We need the foot of a portable bench crimper that weighs 3.9 kg. People carry it from bench to bench and fix it each time with two M10 bolts, which should not have to come right out.

Take the front pair of M6 threads under the air cylinder as datum. They lie 18 mm either side of the centreline, and a second pair lies 70 mm further back. The hood's M4 nuts are 42 mm either side, 10 mm ahead of the datum and 54 mm behind it, above a 6.35 mm floor plate. The housing is 100 mm wide and runs from 40 mm ahead of the datum to 82 mm behind it, not counting its rear plate.

A nose stands out in front, 15.5 mm above the bench and up to 19.3 mm either side of the centreline. The crimping force stays inside it, so your part carries only weight. Indoors, dry; 1,000 a year.

Only weight acts here, so a flat plate is enough: 6.35 mm S235, laser cut, drilled and countersunk in a jig, then powder coated.

It matches the housing's width and rear end but runs 49.5 mm further forward, so the bench bolts stand in the open where a spanner reaches them. Their two slots open to the front. The operator loosens the bolts and slides the machine off or on, and the R10 mouths guide it. At 14 mm wide, a slot leaves an M10 bolt 2 mm on each side for error in the bench holes. With the slots 59 mm apart, a 20 mm washer on a centred bolt stays 19.5 mm from the centreline, just outside the nose.

All eight screw holes are countersunk from below, so the plate lies flat on the bench. The M6 countersinks are (13.5 − 6.6) / 2 = 3.45 mm deep and would cut right through a 3 mm plate.

CAD program (CadQuery, mm):

```python
"""Base. The origin is on the centreline at the underside, 40 mm ahead of the datum; X points to the rear and Z up."""

import cadquery as cq

CLEAR = {2.5: 2.9, 3: 3.4, 4: 4.5, 6: 6.6}
SINK = {3: 6.8, 4: 9.0, 6: 13.5}  # countersinks for ISO 10642
HOOD_M = 4
MOUNT_M = 6
WIDTH = 100
BASE_T = 6.35  # stock plate
BASE_FRONT = -49.5
SLOT_Y, SLOT_W, SLOT_END = 29.5, 14, -25  # for M10 or M12 bench bolts
SLOT_MOUTH_R, BASE_CORNER_R = 10, 2
HOOD_FRONT = 2
HOOD_REAR = 122
HOOD_MID = (HOOD_FRONT + HOOD_REAR) / 2
HOOD_SCREWS = [(HOOD_MID + dx, y) for dx in (-32, 32) for y in (-42, 42)]
COVER_FRONT, FRONT_COVER_T, REAR_COVER_T = 31, 18, 24
BARREL_REAR = HOOD_REAR - REAR_COVER_T
MOUNT_Y = 18
MOUNTS = [(x, s * MOUNT_Y) for x in (COVER_FRONT + FRONT_COVER_T / 2, BARREL_REAR + REAR_COVER_T / 2) for s in (-1, 1)]
BASE_SCREWS = {MOUNT_M: MOUNTS, HOOD_M: HOOD_SCREWS}

part = (
    cq.Workplane("XY", origin=(BASE_FRONT, 0, 0))
    .box(HOOD_REAR - BASE_FRONT, WIDTH, BASE_T, centered=(False, True, False))
    # bench slots, open at the front
    .faces(">Z")
    .workplane(origin=(0, 0, 0))
    .pushPoints([(BASE_FRONT, s * SLOT_Y) for s in (-1, 1)])
    .slot2D(2 * (SLOT_END - BASE_FRONT), SLOT_W)
    .cutThruAll()
    # slot mouths, then the front corners
    .edges("(|Z and <X) exc (<Y or >Y)")
    .fillet(SLOT_MOUTH_R)
    .edges("(|Z and <X) and (<Y or >Y)")
    .fillet(BASE_CORNER_R)
)
for size, places in BASE_SCREWS.items():  # countersunk from below
    part = (
        part.faces("<Z")
        .workplane(origin=(0, 0, 0))
        .pushPoints(places)
        .cskHole(CLEAR[size], SINK[size], 90)
    )

result = part
```
